The rear half of a desktop robot's torso holds five servos, the cells and two panel parts. Datum: x to the robot's left, y backward from the seam, z up, mm.

- Front shell: meets at y 0, 94.6 wide, z −52.6 to 44.8. Two 2.6 screws at x ±39.8, z 0.
- Servos: 22.8 × 12.2, ears 32.2 long and 2.5 thick, all axes at y 9. Caps (and the way the body runs from the output): neck up at x 0, z 41 (left); shoulders outward at x ±44.5, z 23 (down); hips down at x ±28.5, z −48.5 (inward). Stall 0.18 N m. Rings 14 across turn at neck and hips.
- An inner plate, rear face at y 2.9, closes over the servos with 2 mm screws at (±25.4, 33) and (±37.5, −28.5).
- Four AAA cells, changed from behind, under a cover with M2 screws at x 0, z 20 and −42.4; a reversed one must not make contact (pip 3.8). Barbed push-in contacts at the cells' ends: 0.3 thick, 9 wide (19.8 where one joins two cells), plus buttons 1 high, minus springs 6.8 across; two have solder tags 2.6 wide, which pass forward into the torso.
- Switch at x −32.5 and USB socket at x 32.5, z −10.5, flanges at y 16, screws 19 and 15 apart.
- Servos go in from the front, limbs already on.
- Leads leave for the head through the top, behind the neck, and for both ankles through the middle of the bottom.
- 3,000 a year.

With so many seats in one piece, 3,000 times a year, I mould it; ABS gives a tough shell with 1.7 mm walls. Everything draws along y: the core forms the servo seats, the cavity the battery bay.

Each servo drops between ribs standing 0.25 mm clear of it. Half-round beads on them are crushed by 0.1 mm and take up the play, so no screws are needed through the ears. A saddle behind the case and the plate in front take the servo's torque.

The servos' backs lie at y 15.1. The bay's floor is at y 17 and 1.4 mm thick, which leaves 0.5 mm between them. The bay stands 8 mm out of the back. At each plus end a 4.4 mm window admits the pip but not the flat end of a cell.

Notches in the rim let the servos come in with their limbs already on. Their sides lean 3°, because the mould's halves shut on each other there. The two belly-screw posts run on to y −0.5 and locate the plate.

The bosses and servo ribs are drawn with square roots, where screws and knocks can start a crack. They must be rounded by 0.4 mm where they stand on the shell, about a quarter of its wall; that stays within the 0.5 mm behind the servos.

The part in build123d (millimetres):

```python
"""Back shell."""

import math
from functools import cache
from build123d import *

AXES_Y = 9
NECK_Z = 41  # top of the neck servo's cap
SHOULDER_X, SHOULDER_Z = 44.5, 23
HIP_X, HIP_Z = 28.5, -48.5
SERVO_NEAR, SERVO_FAR, SERVO_WIDTH = -5.9, 16.9, 12.2
FLANGE_TOP = -7.8
FLANGE_UNDER = -10.3
RIB = 1.2
SEAT_Y, SEAT_GAP, SEAT_DRAFT, EAR_RIB, BEAD_D, BEAD_CRUSH = 4.4, 0.25, 0.55, 1.5, 1, 0.1
RING_D = 14
SMALL, BOARD_SCREW, MEDIUM, LARGE = 2, 2.2, 2.3, 2.6
PILOT = {SMALL: 1.65, BOARD_SCREW: 1.8, MEDIUM: 1.9, LARGE: 2.15}
INSIDE_RADIUS, ROOT_RADIUS = 0.8, 0.6  # inside the battery bay, and where it stands on the back wall; bosses and servo ribs have square roots
NOTCH_DRAFT = 3  # the mould's halves shut on each other along a notch's sides
WALL, SHELL_DRAFT, SHELL_EDGE = 1.7, 2, 6
TORSO_TOP, TORSO_BOTTOM = 44.8, -52.6
TORSO_WIDE, TORSO_WIDE_Z = 47.3, -28
ROOF_RADIUS, SIDE_RADIUS, FLOOR_RADIUS = 175, 400, 240
TORSO_TOP_CORNER, TORSO_BOTTOM_CORNER = 7.5, 20
LIP = 0.8
LIP_HEIGHT = 1.5
BACK_DEPTH = 23
TUBE_X = 39.8
TUBE_END = -0.5
TUBE_BOSS = 5.3
RING_NOTCH = RING_D + 1.6
SHOULDER_NOTCH = 13.5, 30.5
HEAD_LEAD_NOTCH, ANKLE_LEAD_NOTCH = (7, 21), (16, 10)  # width, depth
PLATE_FRONT, PLATE_BACK = 1.2, AXES_Y - SERVO_WIDTH / 2
PLATE_SCREWS = [(side * x, z) for x, z in ((25.4, 33), (37.5, -28.5)) for side in (-1, 1)]
CELL_PITCH = 10.8
CELL_X = [CELL_PITCH * (k - 1.5) for k in range(4)]
CELL_PLUS = [1, -1, 1, -1]  # each cell's plus end: 1 up, -1 down
BAY_Z, BAY_WIDTH, BAY_LENGTH = -11.2, 4 * CELL_PITCH, 50
BAY_WALL, BAY_FLOOR, BAY_RIM = 1.4, 17, 31
FINGER_GAP, FINGER_SILL = 30, 24
SIGN_Z, SIGN_SIZE, SIGN_DEPTH = 17, (5, 1), 0.3
INSERT_D = 3
INSERT_BOSS = 6
COVER_SCREWS = [BAY_Z + side * (BAY_LENGTH / 2 + 6.2) for side in (-1, 1)]
CONTACT_WIDTH = 9
TAIL_WIDTH = 2.6
CONTACT_SLOT, CONTACT_PLAY, HOLDER_DEPTH, HOLDER_HEIGHT, PLUS_WINDOW, MINUS_WINDOW = 0.55, 0.2, 1.8, 9.5, 4.4, 7.6
PANEL_X, PANEL_Z, PANEL_Y = 32.5, -10.5, 16
SWITCH_HOLES, USB_HOLES = 19, 15
SWITCH_TRAVEL = 3
SWITCH_KNOB = 3


def slope(degrees):
    return math.tan(math.radians(degrees))


def rod(tip, root, d, draft=0):
    """A round boss or core pin, d across at its tip and growing toward its root."""
    run = Vector(root) - Vector(tip)
    plane = Plane(tip, z_dir=run)
    if not draft:
        return Solid.make_cylinder(d / 2, run.length, plane)
    return Solid.make_cone(d / 2, d / 2 + run.length * slope(draft), run.length, plane)


def block(xs, ys, zs):
    low, high = Vector(min(xs), min(ys), min(zs)), Vector(max(xs), max(ys), max(zs))
    return Solid.make_box(*(high - low), Plane(low))


def rib(xs, ys, zs, along, draft=0.6):
    """A rib or core blade. Along its axis the pair is (tip, root); the other pairs hold at the tip."""
    spans, k = [xs, ys, zs], "XYZ".index(along)
    ends = []
    for level, grow in zip(spans[k], (0, abs(spans[k][1] - spans[k][0]) * slope(draft))):
        (a0, a1), (b0, b1) = [(min(s) - grow, max(s) + grow) for s in (spans[(k + 1) % 3], spans[(k + 2) % 3])]
        corners = [(level, a, b) for a, b in ((a0, b0), (a1, b0), (a1, b1), (a0, b1))]
        ends.append(Wire.make_polygon([c[-k:] + c[:-k] for c in corners]))
    return Solid.make_loft(ends, ruled=True)


def notch(plane, width, depth, radius, length):
    """A notch in a shell's rim, open toward -y of its plane, with drafted sides."""
    flare = (depth + 3) * slope(NOTCH_DRAFT)
    with BuildPart() as cutter:
        with BuildSketch(plane) as outline:
            Polygon((-width / 2 - flare, -3), (width / 2 + flare, -3), (width / 2, depth), (-width / 2, depth), align=None)
            fillet(outline.vertices().group_by(Axis.Y)[-1], radius)
        extrude(amount=length)
    return cutter.part


def room_about(form, fittings, rooted=lambda edge: True):
    """The room inside a shell, less the fittings that stand in it. Their roots are rounded: all, or the edges that rooted picks."""
    with BuildPart() as room:
        add(form)
        add(fittings, mode=Mode.SUBTRACT)
        fillet(room.edges(Select.NEW).filter_by(rooted), ROOT_RADIUS)
    return room.part


NECK_SEAT = Plane((0, AXES_Y, NECK_Z), (1, 0, 0), (0, 0, 1)).location
SHOULDER_SEATS = [Plane((side * SHOULDER_X, AXES_Y, SHOULDER_Z), (0, 0, -1), (side, 0, 0)).location for side in (1, -1)]
HIP_SEATS = [Plane((side * HIP_X, AXES_Y, HIP_Z), (-side, 0, 0), (0, 0, -1)).location for side in (1, -1)]
SERVO_SEATS = [NECK_SEAT, *SHOULDER_SEATS, *HIP_SEATS]


def torso_prism(inset, depth):
    """The seam's outline, set in by inset and drawn along y with the shells' draft."""
    with BuildPart() as prism:
        with BuildSketch() as outline:
            Rectangle(120, 120)
            for reach, radius, angle, level in ((TORSO_TOP, ROOF_RADIUS, 90, 0), (-TORSO_BOTTOM, FLOOR_RADIUS, -90, 0),
                                                (TORSO_WIDE, SIDE_RADIUS, 0, TORSO_WIDE_Z), (TORSO_WIDE, SIDE_RADIUS, 180, TORSO_WIDE_Z)):
                with Locations(Pos(0, level) * Rot(0, 0, angle + 180) * Pos(radius - reach, 0)):
                    Circle(radius - inset, mode=Mode.INTERSECT)
            fillet(outline.vertices().group_by(Axis.Y)[-1], TORSO_TOP_CORNER - inset)
            fillet(outline.vertices().group_by(Axis.Y)[0], TORSO_BOTTOM_CORNER - inset)
        extrude(amount=abs(depth), dir=(0, 0, 1))
        draft(prism.faces().filter_by(GeomType.CYLINDER), Plane.XY, SHELL_DRAFT)
    return Rot(0, 0, 180 if depth > 0 else 0) * Rot(90, 0, 0) * prism.part


@cache
def back_form(inset):
    with BuildPart() as form:
        add(torso_prism(inset, BACK_DEPTH - inset))
        fillet(form.faces().sort_by(Axis.Y)[-1].edges(), SHELL_EDGE - inset)
    return form.part


def back_notches(reach=10):
    """Openings in the back shell's rim, which run outward by reach: neck, head lead, ankle leads, hips, shoulders."""
    roof, floor = Plane((0, 0, NECK_Z - 3), (1, 0, 0), (0, 0, 1)), Plane((0, 0, HIP_Z + 4), (-1, 0, 0), (0, 0, -1))
    depth, low, high = AXES_Y + RING_NOTCH / 2, *SHOULDER_NOTCH
    return [notch(roof, RING_NOTCH, depth, RING_NOTCH / 2 - 0.5, reach), notch(roof, HEAD_LEAD_NOTCH[0], HEAD_LEAD_NOTCH[1], 1.5, reach),
            notch(floor, *ANKLE_LEAD_NOTCH, 3, reach),
            *[notch(floor.shift_origin((side * HIP_X, 0, HIP_Z + 4)), RING_NOTCH, depth, RING_NOTCH / 2 - 0.5, reach) for side in (1, -1)],
            *[notch(Plane((side * (SHOULDER_X - 5), 0, (low + high) / 2), (0, 0, -side), (side, 0, 0)), high - low, AXES_Y + SERVO_WIDTH / 2 + 0.5, 1, reach) for side in (1, -1)]]


def bay_box(more, ys, draft=0.6):
    x, z = BAY_WIDTH / 2 + more, BAY_LENGTH / 2 + more
    return rib((-x, x), ys, (BAY_Z - z, BAY_Z + z), "Y", draft)


def rounded_bay(more, ys, radius, draft=0.6):
    """The bay's outline, rounded on all edges but those of its root."""
    with BuildPart() as box:
        add(bay_box(more, ys, draft))
        fillet(box.edges().filter_by(lambda e: abs(e.center().Y - ys[1]) > 0.1), radius)
    return box.part


BRIDGE_CONTACTS = ((0, 1), -1), ((1, 2), 1), ((2, 3), -1)
END_CONTACT, SPRING_CONTACT = ((0,), 1), ((3,), 1)


def contact_x(cells):
    return sum(CELL_X[k] for k in cells) / len(cells)


def contact_holder(end):
    """The step at an end of the bay, with a slot for each contact and a window for each cell"""
    wall, down, up = BAY_Z + end * BAY_LENGTH / 2, (BAY_FLOOR + HOLDER_HEIGHT, BAY_FLOOR - 1), (BAY_FLOOR, BAY_RIM)
    with BuildPart() as holder:
        add(rib((-BAY_WIDTH, BAY_WIDTH), down, (wall + end, wall - end * HOLDER_DEPTH), "Y"))
        for cells in (cells for cells, at in (*BRIDGE_CONTACTS, END_CONTACT, SPRING_CONTACT) if at == end):
            half = (CONTACT_WIDTH + CELL_PITCH * (len(cells) - 1) + CONTACT_PLAY) / 2
            add(rib((contact_x(cells) - half, contact_x(cells) + half), up, (wall + end * 0.5, wall - end * CONTACT_SLOT), "Y"), mode=Mode.SUBTRACT)
        for x, plus in zip(CELL_X, CELL_PLUS):
            half = (PLUS_WINDOW if plus == end else MINUS_WINDOW) / 2
            add(rib((x - half, x + half), up, (wall, wall - end * 2 * HOLDER_DEPTH), "Y"), mode=Mode.SUBTRACT)
    return holder.part


def bay_room():
    """The cells' room, less the cell ribs and the contacts' holders, with each cell's polarity sunk in the floor"""
    with BuildPart() as room:
        add(bay_box(0, (BAY_FLOOR, BAY_RIM + 1)))
        fillet(room.edges().group_by(Axis.Y)[1], ROOT_RADIUS)  # no larger, for the contacts' barbs pass these corners
        for x in (-CELL_PITCH, 0, CELL_PITCH):
            add(rib((x - RIB / 2, x + RIB / 2), (BAY_FLOOR + 2.5, BAY_FLOOR - 1), (BAY_Z - 14, BAY_Z + 14), "Y", 1), mode=Mode.SUBTRACT)
        add([contact_holder(end) for end in (1, -1)], mode=Mode.SUBTRACT)
        sides = room.edges().filter_by(lambda e: abs(e.center().X) > BAY_WIDTH / 2 - 0.1)
        fillet(sides.filter_by(lambda e: e.center().Y < BAY_FLOOR + HOLDER_HEIGHT - 1), INSIDE_RADIUS)
        with BuildSketch(Plane.XZ.offset(-BAY_FLOOR)):
            for x, plus in zip(CELL_X, CELL_PLUS):
                with Locations((x, BAY_Z + SIGN_Z), (x, BAY_Z - SIGN_Z)):
                    Rectangle(*SIGN_SIZE)
                with Locations((x, BAY_Z + plus * SIGN_Z)):
                    Rectangle(*SIGN_SIZE, rotation=90)
        extrude(amount=SIGN_DEPTH)
    return room.part


def servo_seat(seat):
    """Ribs from the back wall: at each end of the servo a slot for its ear, with three beads, and a saddle whose crest the plate's screws crush"""
    wall, floor = BACK_DEPTH - WALL + 0.5, AXES_Y + SERVO_WIDTH / 2 + SEAT_GAP
    under, over, sunk = FLANGE_UNDER - SEAT_GAP, FLANGE_TOP + SEAT_GAP, BEAD_D / 2 - BEAD_CRUSH
    spot = lambda x, z: (seat * Pos(x, 0, z)).position

    def fin(x0, z0, x1, z1, tip=SEAT_Y):
        a, b = spot(x0, z0), spot(x1, z1)
        return rib((a.X, b.X), (tip, wall), (a.Z, b.Z), "Y", SEAT_DRAFT)

    def bead(x, z):
        a = spot(x, z)
        with BuildPart() as pin:
            add(rod((a.X, SEAT_Y + 0.2, a.Z), (a.X, wall, a.Z), BEAD_D - 2 * (AXES_Y - SEAT_Y) * slope(SEAT_DRAFT), SEAT_DRAFT))
            chamfer(pin.edges().sort_by(Axis.Y)[0], 0.35)
        return pin.part

    saddle = SERVO_NEAR + 4, SERVO_FAR - 3, FLANGE_UNDER - 3.5
    parts = [fin(saddle[0], saddle[2] - RIB / 2, saddle[1], saddle[2] + RIB / 2, floor + 0.2),
             rod(*[spot(x, saddle[2]) + Vector(0, SERVO_WIDTH / 2 + sunk, 0) for x in saddle[:2]], BEAD_D)]
    for face, out in ((SERVO_NEAR, -1), (SERVO_FAR, 1)):
        end = face + out * SEAT_GAP
        parts += [fin(end, under - 5, end + out * RIB, under), fin(end, over, end + out * 2.4, over + EAR_RIB), fin(end, under, end + out * RIB, over, floor),
                  bead(face + out * sunk, under - 2), bead(end + out * RIB / 2, FLANGE_UNDER - sunk), bead(end + out * RIB / 2, FLANGE_TOP + sunk)]
        if seat is not NECK_SEAT or out < 0:  # under the neck servo's far ear lies the left shoulder servo's lead
            parts.append(fin(end, under - RIB, end + out * 3.6, under))
    return parts


def insert_holes(more=0):
    return [rod((0, BACK_DEPTH - 7, z), (0, BACK_DEPTH + 1, z), INSERT_D + 2 * more) for z in COVER_SCREWS]


PANEL_SCREWS = [(side * PANEL_X, PANEL_Z + k * holes / 2) for side, holes in ((-1, SWITCH_HOLES), (1, USB_HOLES)) for k in (1, -1)]

inside, wall_y = BACK_DEPTH + 1, BACK_DEPTH - WALL
with BuildPart() as fittings:
    for side in (1, -1):
        add(rod((side * TUBE_X, PLATE_FRONT, 0), (side * TUBE_X, inside, 0), TUBE_BOSS, 0.6))
        add(rib((side * (TUBE_X + 1.5), side * 50), (PLATE_BACK + 1, inside), (-0.6, 0.6), "Y"))
    for x, z in PANEL_SCREWS:
        add(rod((x, PANEL_Y, z), (x, inside, z), 4, 1))
    for x, z in PLATE_SCREWS:
        add(rod((x, PLATE_BACK, z), (x, inside, z), 4, 0.6))
    for z in COVER_SCREWS:
        add(rod((0, BACK_DEPTH - 5, z), (0, inside, z), INSERT_BOSS, 1))
    for seat in SERVO_SEATS:
        add(servo_seat(seat))
room = room_about(back_form(WALL), rounded_bay(BAY_WALL, (BAY_FLOOR - BAY_WALL, inside), BAY_WALL))
with BuildPart() as back:
    add(back_form(0))
    add(rounded_bay(BAY_WALL, (BAY_RIM, BACK_DEPTH - 1), ROOT_RADIUS))
    fillet(back.edges(Select.NEW), ROOT_RADIUS)
    add(room.cut(*fittings.solids()), mode=Mode.SUBTRACT)
    for side in (1, -1):  # the posts' ends lead the plate in
        post = rod((side * TUBE_X, TUBE_END, 0), (side * TUBE_X, PLATE_FRONT, 0), TUBE_BOSS)
        add(post.chamfer(0.5, None, [post.edges().sort_by(Axis.Y)[0]]))
    lip = torso_prism(WALL - LIP, -LIP_HEIGHT).cut(Pos(0, -LIP_HEIGHT - 1, 0) * torso_prism(WALL - 0.15, LIP_HEIGHT + 2))
    add(lip.cut(*[block((side * 40, side * 50), (-3, 1), (-5.5, 5.5)) for side in (1, -1)]))
    add(back_notches(), mode=Mode.SUBTRACT)
    add(bay_room(), mode=Mode.SUBTRACT)
    add(rib((-BAY_WIDTH, BAY_WIDTH), (FINGER_SILL, BAY_RIM + 1), (BAY_Z - FINGER_GAP / 2, BAY_Z + FINGER_GAP / 2), "Y", 10), mode=Mode.SUBTRACT)
    for cells, end in (END_CONTACT, SPRING_CONTACT):
        x, wall = contact_x(cells), BAY_Z + end * BAY_LENGTH / 2
        add(block((x - TAIL_WIDTH / 2 - 0.4, x + TAIL_WIDTH / 2 + 0.4), (BAY_FLOOR - 3, BAY_FLOOR), (wall, wall - end * 1.5)), mode=Mode.SUBTRACT)
    for side in (1, -1):
        add(rod((side * TUBE_X, wall_y - 2, 0), (side * TUBE_X, TUBE_END, 0), PILOT[LARGE] - 0.25, 0.5), mode=Mode.SUBTRACT)
    for x, z in PANEL_SCREWS:
        add(rod((x, wall_y + 0.4, z), (x, PANEL_Y, z), PILOT[SMALL] - 0.05, 0.5), mode=Mode.SUBTRACT)
    for x, z in PLATE_SCREWS:
        add(rod((x, wall_y - 2, z), (x, PLATE_BACK, z), PILOT[SMALL] - 0.22, 0.5), mode=Mode.SUBTRACT)
    add(insert_holes(), mode=Mode.SUBTRACT)
    with BuildSketch(Plane.XZ.offset(-inside)):
        with Locations((-PANEL_X, PANEL_Z)):
            RectangleRounded(SWITCH_KNOB + 0.8, SWITCH_KNOB + SWITCH_TRAVEL + 0.8, 0.4)
        with Locations((PANEL_X, PANEL_Z)):
            RectangleRounded(3.6, 8.4, 0.8)
    extrude(amount=WALL + 1.5, mode=Mode.SUBTRACT)

result = back.part
```
